People beside a collaborative robot should see its state from any side. Three small lamps inside the tool flange shine outward; this part spreads their light round the wrist.

- It sits on the flange's round body, 94 mm across, against a shoulder of 100 mm.
- The lamps shine through three 4 mm holes, 120° apart, centred 4 mm from the shoulder. Dust must not get in through them.
- A connector begins 7.6 mm from the shoulder.
- The wrist next to it is 104 mm across; nothing should catch sleeves or cartons beyond that.
- No load but knocks and wiping. 300 a year.

The light has to travel sideways through the part, so it is a closed ring of opal acrylic, turned from cast tube. Clear acrylic would let most of it straight out again, as three narrow beams. At 300 a year a mould for so simple a section isn't worth having.

The bore is 94.1 mm, which leaves a thin gap for the adhesive that holds the ring and seals the lamp holes. The outside is 104 mm, flush with the wrist. Between them lies a wall of nearly 5 mm, and the rim stands 2 mm proud of the shoulder, so it also shows from behind.

Its height is 7 mm. That covers the holes with 2 mm to spare at the shoulder and 1 mm at the other edge, and stays clear of the connector. All edges have a 0.5 mm chamfer against chipping. In the bore the chamfers leave the adhesive 1.5 mm and 0.5 mm beside the holes, so it must run round the ring without a break.

The model, in build123d:

```python
"""Light ring."""

import math
from types import SimpleNamespace as Sizes
from build123d import *

LEAD_IN = 0.5
COLLAR, JOINT_GAP, PILOT = 3, 1, 2  # output flange: its collar, the gap behind it, its recess over the gear's output
CASING_END = 10
BOARD_T = 1.6
CARRIER_T = 3
WINDING_GAP = 1.5
READER_PILOT = 1.2
BRAKE_LEAD = 2
CAP_WALL = 2.5
CAP_PLAY = 0.8
CAP_GROOVE_AT = 8
CAP_GROOVE_W = 4
CAP_GROOVE_DEPTH = 2.1
GEAR_EFFICIENCY = 0.75
WRIST_BUS = Sizes(name="Wrist", d=2.6, lanes=(-2.7, 0, 2.7), pins=(-4.6, -1, 3.5), colours=("red", "black", "grey"))


def joint_size(**given):
    """A joint's sizes, with the levels that follow from them."""
    j = Sizes(**given)
    j.front = j.output_z - PILOT - JOINT_GAP  # the housing's front face
    j.stop = j.output_z - PILOT + COLLAR  # where the next link's neck stops
    j.seat = -j.casing_flange  # the housing's seat for the casing
    j.ring_back = j.seat - j.ring
    j.recess, j.bay = j.gear_d + 1, j.barrel - 2 * j.wall
    j.seal_d, j.spigot, j.lip_bore = j.recess + 2, j.barrel - 2 * CAP_WALL - CAP_PLAY, j.bay - 8
    j.groove_d, j.groove_z = round(j.spigot - 2 * CAP_GROOVE_DEPTH), j.back - CAP_GROOVE_AT - CAP_GROOVE_W
    j.magnet_z = j.input_z - 3
    j.stack_z = j.magnet_z - 2
    j.stack_back = j.stack_z - j.stack
    j.end_in = j.stack_back - j.winding - WINDING_GAP  # the casing's end wall
    j.end_out = j.end_in - CASING_END
    j.brake_back = j.end_out - j.brake_h
    j.shaft_step = j.brake_back - 1
    j.shaft_end = j.shaft_step - j.hub_h
    j.track_z = j.shaft_end - 4  # the two encoder tracks lie in one plane
    j.reader_z = j.end_out - j.post_a
    j.carrier_z = j.reader_z - BOARD_T
    j.support_z = j.carrier_z + READER_PILOT - j.support[2]
    j.board_z = j.carrier_z - CARRIER_T - j.post_b
    j.motor_peak = j.peak / j.ratio / GEAR_EFFICIENCY  # the drive allows no more than the gear bears
    j.flats = j.bearing[0] - j.flat
    j.brake_lead_r = j.lead_r - (j.lead + BRAKE_LEAD) / 2 - 0.1
    j.bush_r, j.bush = j.lead_r - BRAKE_LEAD / 2, j.lead + BRAKE_LEAD + 2  # one grommet takes both leads
    return j


SMALL_BOARD = Sizes(name="Small", d=76, hole=14, post_r=31.5, post_hole=3.2, notch=6, notch_r=23, header_r=20, turn=0, neck_angle=0,
                    axis_socket=(-13, 28, 0), neck_socket=(15, -13, 0), motor_socket=(-28, 13, 0), brake_socket=(3, -31, 0), wrist_socket=None,
                    bus_plug=(14, 6, 8), motor_plug=(6, 13, 8), brake_plug=(6, 5, 7), rating="20 A", pin_hole=1.5, bus_pins=(-4.6, -1), phase_pitch=4.4)
SMALL = joint_size(  # the arm's three wrist joints
    name="Small", barrel=104, wall=4, neck_z=-38, back=-93, neck=100, socket=90, socket_depth=16, rim_bore=76, ring_screw=(4, 12), ring_at=9, cap_screws=3,
    gear=20, ratio=100, nominal=52, mean=64, peak=107, rated=52, speed=180, gear_grams=(938, 276, 120),
    gear_d=95, gear_flange=8, gear_circle=84, gear_screw=(3, 16), gear_body=74, gear_depth=25.5,
    output_z=19, output_d=62, output_circle=46, output_screws=8, output_screw=(4, 12), web=6,
    input_z=-31.5, input_d=34, input_circle=27.5, input_screw=(3, 8), input_thread=5, hollow=21, hollow_shaft=26,
    casing_flange=3, casing_d=78, casing_back_d=76, ring=8, seal_h=4, pin=(3, 10), ring_pin=(2, 6),
    stator=70, stack=10, stator_bore=51, rotor_bore=40, rim=2, winding=5, slots=18, poles=20,
    motor=0.75, motor_grams=(89, 103, 72), lead_r=30.5, lead_hole=5, lead=4,
    bearing=(20, 32, 7), shaft_bore=16.5, flat=1.5, tube=(15, 12.5), tube_flats=14.1, support=(15, 24, 5), hub_h=4, track_d=(30, 42),
    brake="1.2 N m, 24 V 6 W", brake_d=56, brake_h=16, brake_circle=48, brake_screw=(3, 22), brake_grams=(170, 20),
    post=3, post_a=26, post_b=6, rack_post=None, board_screw=6, board=SMALL_BOARD, bus=WRIST_BUS)
FLANGE_BODY = 94
LIGHT_H = 7


def C(size=LEAD_IN):
    """A corner that is chamfered."""
    return "chamfer", size


def eased(before, corner, after, how):
    """The points that take a corner's place: itself, a chamfer's ends, or an arc's ends and middle."""
    if how is None:
        return [corner]
    u, v = (before - corner).normalized(), (after - corner).normalized()
    if how[0] == "chamfer":
        return [corner + u * how[1], corner + v * how[1]]
    half = math.radians(u.get_angle(v)) / 2
    middle = corner + (u + v).normalized() * (how[1] / math.sin(half) - how[1])
    return [corner + u * (how[1] / math.tan(half)), middle, corner + v * (how[1] / math.tan(half))]


def outline(points, plane=Plane.XY):
    """The face within corners (x, y) or (x, y, C(..))."""
    spots, edges = [Vector(p[0], p[1]) for p in points], []
    runs = [eased(spots[k - 1], spots[k], spots[(k + 1) % len(spots)], p[2] if len(p) > 2 else None) for k, p in enumerate(points)]
    for run, following in zip(runs, runs[1:] + runs[:1]):
        if len(run) > 1:
            edges.append(Edge.make_three_point_arc(*run) if len(run) == 3 else Edge.make_line(*run))
        if (run[-1] - following[0]).length > 1e-6:
            edges.append(Edge.make_line(run[-1], following[0]))
    return plane * Face(Wire(edges))


def section(points):
    """The half section of a round piece, from corners (diameter, z)."""
    return outline([(p[0] / 2, *p[1:]) for p in points], Plane.XZ)


def band(inner, outer, low, high, edge=None):
    return section([(inner, low, edge), (outer, low, edge), (outer, high, edge), (inner, high, edge)])


def light_ring_section():
    return band(FLANGE_BODY + 0.1, SMALL.barrel, 0, LIGHT_H, C())


with BuildPart() as light:
    revolve(light_ring_section(), axis=Axis.Z)

result = light.part
```
